- Upright pin on which a small vehicle's front wheel steers.
- From the top it passes a 9.53 mm lug with a 16 mm bore, a 40 mm gap, and a second 9.53 mm lug with a 12.1 mm bore.
- In the gap turns the wheel's knuckle, on two plain bushes of 16 mm bore. Their middles are 13.7 mm above and below the middle of the gap.
- The pin must not turn in the lugs, and holding it must not draw them together onto the knuckle.
- Worst wheel load: 900 N upward, 61 mm outboard of the pin, with 630 N sideways at the floor, 155 mm below the gap's middle.
- Wet, salty floors; it must come out for new bushes.
- Yearly need: 100.

The two bores call for a shoulder pin. Its 15.95 mm body ends on the lower lug, and a lock nut on the M12 stem clamps that lug alone. The head keeps 0.5 mm of air above the upper lug, so tightening can't pinch the knuckle. Flats 18 mm apart on the 22 mm head take a spanner.

The wheel's moment is 900 × 0.061 + 630 × 0.155 = 153 N m. Over 49.5 mm between the lugs' middles that makes 3.1 kN, and half of the side force brings the lower lug to 3.4 kN. At the bush, 11 mm away, the body bends at about 95 MPa; the stem at the shoulder sees about the same, before the nut's preload.

Toughened 42CrMo4 carries that easily and gives the bushes a hard partner. The pin is turned, threaded and zinc plated.

The model, in build123d:

```python
"""Kingpin, head up. z = 0 is the underside of its head; the middle of the gap between the lugs lies at z = -30.03."""

import math
from build123d import *

KINGPIN_D = 16
BEAM = 40
LUG_T = 9.53
PIN_HEAD, PIN_FLATS, PIN_STEM, PIN_FREE = (22, 8), 18, 12, 0.5


def outline(*corners, plane=Plane.XY):
    """A polygon. A third figure at a corner chamfers it, or rounds it if negative."""
    with BuildSketch() as sketch:
        turn = sum(a[0] * b[1] - a[1] * b[0] for a, b in zip(corners, corners[1:] + corners[:1]))
        Polygon(*[c[:2] for c in corners][:: 1 if turn > 0 else -1], align=None)
        for x, y, size in (c for c in corners if len(c) == 3):
            corner = min(sketch.vertices(), key=lambda v: math.hypot(v.X - x, v.Y - y))
            chamfer(corner, size) if size > 0 else fillet(corner, -size)
    return plane * sketch.sketch


def half_section(*corners):
    """Corners (r, z) of a turned piece."""
    return outline(*corners, plane=Plane.XZ)


STEM_L = 19.5  # beyond the plate: washer, lock nut and a thread to spare
plate = LUG_T
gap = BEAM

(head, height), r, stem, shoulder = PIN_HEAD, (KINGPIN_D - 0.05) / 2, PIN_STEM / 2, -PIN_FREE - plate - gap
end = shoulder - plate - STEM_L
with BuildPart() as part:
    revolve(half_section((0, height), (head / 2, height, 1), (head / 2, 0), (r, 0), (r, shoulder, 0.3), (stem, shoulder), (stem, end, 1.3), (0, end)))
    Box(PIN_FLATS, head, -2 * end, mode=Mode.INTERSECT)  # flats for a spanner

result = part.part
```
